At the end of each of three bottle lanes something must halt the queue at an exact place and carry the photocell that sees the first bottle. That makes 36 a year.

Zero is the point where the first bottle's side must come to rest, on the lane's centre line, at chain height. The lane's walls are 94 mm apart and stand from 15 to 75 mm high. Two M8 rods cross the lane 15 mm behind zero, at heights of 27 and 63 mm; tightened, they draw the walls together, and the lane's width must survive that. The photocell has an M12 x 1 barrel with 45 mm of thread and looks upstream along the centre line, 45 mm high.

A full lane holds 29 glass bottles of 1.6 kg on a chain that slides under them. Bottles arrive at 0.4 m/s. Wet, 5 to 40 °C.

29 bottles weigh 455 N, and at a friction of 0.2 the chain pushes them with about 91 N. That is little, so the material can be chosen for the glass. Acetal doesn't scratch it, takes knocks, hardly swells in the wet and holds a fine thread.

The block is sawn from flat bar to 94 mm, exactly the lane's width, so it also works as the spacer that the rods clamp against. It is 60 mm high, like the walls, and 30 mm deep, with the rods through its middle.

Two 10 mm holes give the M8 rods room. The photocell's M12 x 1 thread runs through at mid-height, between the rods, with 7 mm of material left on either side. The barrel screws straight in, without a bracket. It has no lock nut, so the thread's grip alone holds its setting.

The model, in CadQuery:

```python
"""Lane stop. The origin is under the middle of the block, 15 mm behind the brief's zero and 15 mm above the chain; X points upstream."""

import cadquery as cq

SENSOR_D = 12
BOTTLE_D = 92
ROW_PITCH = BOTTLE_D + 6
DIVIDER = (4, 60)
LANE_STOP = (30, 60)
LANE_STOP_HOLE = 10

LANE_STOP_ROD_Z = (12, 48)
LANE_SENSOR_Z = 30

stop = (
    cq.Workplane("XY")
    .box(LANE_STOP[0], ROW_PITCH - DIVIDER[0], LANE_STOP[1], centered=(True, True, False))
    .faces("<Y")
    .workplane(origin=(0, 0, 0))
    .pushPoints([(0, z) for z in LANE_STOP_ROD_Z])
    .hole(LANE_STOP_HOLE)
    .faces(">X")
    .workplane(origin=(0, 0, 0))
    .pushPoints([(0, LANE_SENSOR_Z)])
    .hole(SENSOR_D)
)

result = stop
```
